This shaft turns a small two-stroke's piston force into propeller torque, and also serves as its inlet valve. X runs forward from the cylinder's axis; millimetres.

- Bush: 9.525 bore, X 8 to 37.3, with a flange at X 8 to take propeller pull. End play 0.1 to 0.8.
- Throw 7.85. Rod: big end 4.76 bore, 4.2 wide, centred on X 0; shank 2.8 thick.
- Chamber 24.8 diameter; backplate face at X -3.2.
- Inlet: 6.6 hole in the bush, centred on X 15.8 at the journal. Open 180 to 195°, centred 47° before top centre. Anticlockwise seen from the front.
- In front of the bush: hard spacer 1.2 thick and driver, both with a 6.7 square hole, 8.3 long together; the driver's square ends 7.6 from the spacer's rear. Then a 10 hub, 2.5 washer and 4 nut, 1/4-28 UNF.
- 626 N on the crankpin at each firing, up to 14,000 rpm. Balance about a third of the reciprocating mass.
- 20,000 a year.

A hard journal on a tough core suits this duty, so I turn and mill the shaft from 16MnCr5, case harden it and grind it. The journal is 9.475 mm, for 0.05 mm of play.

The crankpin is 4.72 mm. With the rod right back against the backplate, the load acts 2.85 mm from the pin's collar, so bending is 626 × 2.85 / 10.3 = 173 MPa. A round relief in front of the thrust collar gives the grinding wheel room; the hollow section there sees about 100 MPa.

A 6.35 mm passage carries the mixture. The window's flat lies 2.9 mm from the axis and spans 52° each side; the bush's hole adds 44°, which makes 192° in all. The window is the weakest section in torsion and needs a test.

The 24.2 mm web is cut away over the crankpin, and what remains opposite is the counterweight. In front, a 6.6 mm square drives the propeller driver. It is 6.8 mm long, so it ends inside the driver and never meets the propeller.

The part in FreeCAD (millimetres):

```python
"""Crankshaft. With the crankpin up. It turns anticlockwise, seen from the propeller."""

import math
import FreeCAD as App
import Part
from FreeCAD import Vector

INCH = 25.4
PROP_THREAD = (INCH / 4, INCH / 28)  # 1/4-28 UNF, for model propellers
THROW = 7.85
MAIN_BORE = 3 / 8 * INCH
BIG_END_BORE = 3 / 16 * INCH
JOURNAL_D = MAIN_BORE - 0.05
CRANKPIN_D = BIG_END_BORE - 0.04
WINDOW_LEAD = 47  # the middle of the inlet's 192 degrees, before top centre
NOSE_END = 37
CHAMBER_END = 9
BUSH_FLANGE_T = 1
BUSH_END = NOSE_END + 0.3
BUSH_START = CHAMBER_END - BUSH_FLANGE_T
SHAFT_END, TIP_CHAMFER, END_PLAY = 63, 0.7, 0.4
SEAT_END = 44.5
JOURNAL_END = BUSH_END + END_PLAY
WEB_D, WEB_REAR, WEB_FRONT, THRUST_D = 24.2, 2.2, BUSH_START - 0.2, 12.6
CRANKPIN_END, PIN_COLLAR_D = -2.3, 5.7
ARM_R, ARM_REAR, ARM_RELIEF_W = 3.5, 3.6, 6  # the web is thinned round the crankpin's collar
SCALLOP_D, SCALLOP_ANGLE = 18, 5  # the web is cut away over the crankpin, down to this angle on each side
RELIEF_R, RELIEF_D = 0.5, 9.1
PASSAGE_D, PASSAGE_END = 6.35, 19.5
INLET_X, WINDOW, WINDOW_FLAT = 15.8, (6.4, 5), 2.9
DRIVE_SQUARE, DRIVE_R, DRIVE_PLAY = 6.7, 1, 0.1

X_AXIS = Vector(1, 0, 0)
thread, square = PROP_THREAD[0] / 2, DRIVE_SQUARE - DRIVE_PLAY
on_pin = Vector(WEB_REAR, 0, THROW)

# The relief's arc runs out into the journal here
relief_y = RELIEF_D / 2 + RELIEF_R
relief_end = BUSH_START + RELIEF_R + math.sqrt(RELIEF_R**2 - (relief_y - JOURNAL_D / 2) ** 2)
journal_side = Part.makePolygon([
    Vector(WEB_REAR, 0, 0),
    Vector(SHAFT_END, 0, 0),
    Vector(SHAFT_END, thread - TIP_CHAMFER, 0),
    Vector(SHAFT_END - TIP_CHAMFER, thread, 0),
    Vector(JOURNAL_END, thread, 0),
    Vector(JOURNAL_END, JOURNAL_D / 2, 0),
    Vector(relief_end, JOURNAL_D / 2, 0),
])
relief = Part.Arc(
    Vector(relief_end, JOURNAL_D / 2, 0),
    Vector(BUSH_START + RELIEF_R, RELIEF_D / 2, 0),
    Vector(BUSH_START, relief_y, 0),
).toShape()
web_side = Part.makePolygon([
    Vector(BUSH_START, relief_y, 0),
    Vector(BUSH_START, THRUST_D / 2, 0),
    Vector(WEB_FRONT, THRUST_D / 2, 0),
    Vector(WEB_FRONT, WEB_D / 2, 0),
    Vector(WEB_REAR, WEB_D / 2, 0),
    Vector(WEB_REAR, 0, 0),
])
profile = Part.Wire(journal_side.Edges + [relief] + web_side.Edges)
shaft = Part.Face(profile).revolve(Vector(0, 0, 0), X_AXIS, 360)

drive = Part.makeBox(
    SEAT_END - JOURNAL_END, square, square, Vector(JOURNAL_END, -square / 2, -square / 2)
)
long_edges = [e for e in drive.Edges if abs(e.tangentAt(e.FirstParameter).x) > 0.99]
drive = drive.makeFillet(DRIVE_R, long_edges)
shaft = shaft.fuse(drive)

# Arm and crankpin; what is left opposite them is the counterweight
scallop_r = ARM_R + SCALLOP_D
c, s = math.cos(math.radians(SCALLOP_ANGLE)), math.sin(math.radians(SCALLOP_ANGLE))
side_r = SCALLOP_D / 2
side_y = (ARM_R + side_r) * c + side_r * s
side_z = (ARM_R + side_r) * s - side_r * c
arm_right, arm_left = Vector(0, ARM_R * c, ARM_R * s), Vector(0, -ARM_R * c, ARM_R * s)
outer_right, outer_left = Vector(0, scallop_r * c, scallop_r * s), Vector(0, -scallop_r * c, scallop_r * s)
scallop_wire = Part.Wire([
    Part.Arc(arm_right, Vector(0, 0, ARM_R), arm_left).toShape(),
    Part.Arc(arm_left, Vector(0, -side_y, side_z), outer_left).toShape(),
    Part.Arc(outer_left, Vector(0, 0, scallop_r), outer_right).toShape(),
    Part.Arc(outer_right, Vector(0, side_y, side_z), arm_right).toShape(),
])
scallop = Part.Face(scallop_wire).extrude(Vector(WEB_FRONT - WEB_REAR, 0, 0)).translated(on_pin)
arm_relief = Part.makeCylinder(
    PIN_COLLAR_D / 2 + ARM_RELIEF_W, ARM_REAR - WEB_REAR, on_pin, X_AXIS
).cut(Part.makeCylinder(PIN_COLLAR_D / 2, ARM_REAR - WEB_REAR, on_pin, X_AXIS))
crankpin = Part.makeCylinder(
    CRANKPIN_D / 2, WEB_REAR - CRANKPIN_END, Vector(CRANKPIN_END, 0, THROW), X_AXIS
)
shaft = shaft.cut(scallop).cut(arm_relief).fuse(crankpin)

# Gas passage and valve window
passage = Part.makeCylinder(PASSAGE_D / 2, PASSAGE_END - WEB_REAR, Vector(WEB_REAR, 0, 0), X_AXIS)
drill_point = Part.makeCone(
    PASSAGE_D / 2,
    0,
    PASSAGE_D / 2 * math.tan(math.radians(31)),  # the drill's 118 degree point
    Vector(PASSAGE_END, 0, 0),
    X_AXIS,
)
passage = passage.fuse(drill_point)

flat = Part.makeBox(
    WINDOW[0], WEB_D, JOURNAL_D, Vector(INLET_X - WINDOW[0] / 2, -WEB_D / 2, WINDOW_FLAT)
).rotated(Vector(0, 0, 0), X_AXIS, WINDOW_LEAD)

window_r = WINDOW[1] / 2
x1, x2 = INLET_X - WINDOW[0] / 2 + window_r, INLET_X + WINDOW[0] / 2 - window_r
window_wire = Part.Wire([
    Part.LineSegment(Vector(x1, -window_r, 0), Vector(x2, -window_r, 0)).toShape(),
    Part.Arc(Vector(x2, -window_r, 0), Vector(x2 + window_r, 0, 0), Vector(x2, window_r, 0)).toShape(),
    Part.LineSegment(Vector(x2, window_r, 0), Vector(x1, window_r, 0)).toShape(),
    Part.Arc(Vector(x1, window_r, 0), Vector(x1 - window_r, 0, 0), Vector(x1, -window_r, 0)).toShape(),
])
window = Part.Face(window_wire).extrude(Vector(0, 0, JOURNAL_D))
window = window.rotated(Vector(0, 0, 0), X_AXIS, WINDOW_LEAD)

result = shaft.cut(passage).cut(flat).cut(window).removeSplitter()
Part.show(result)
```
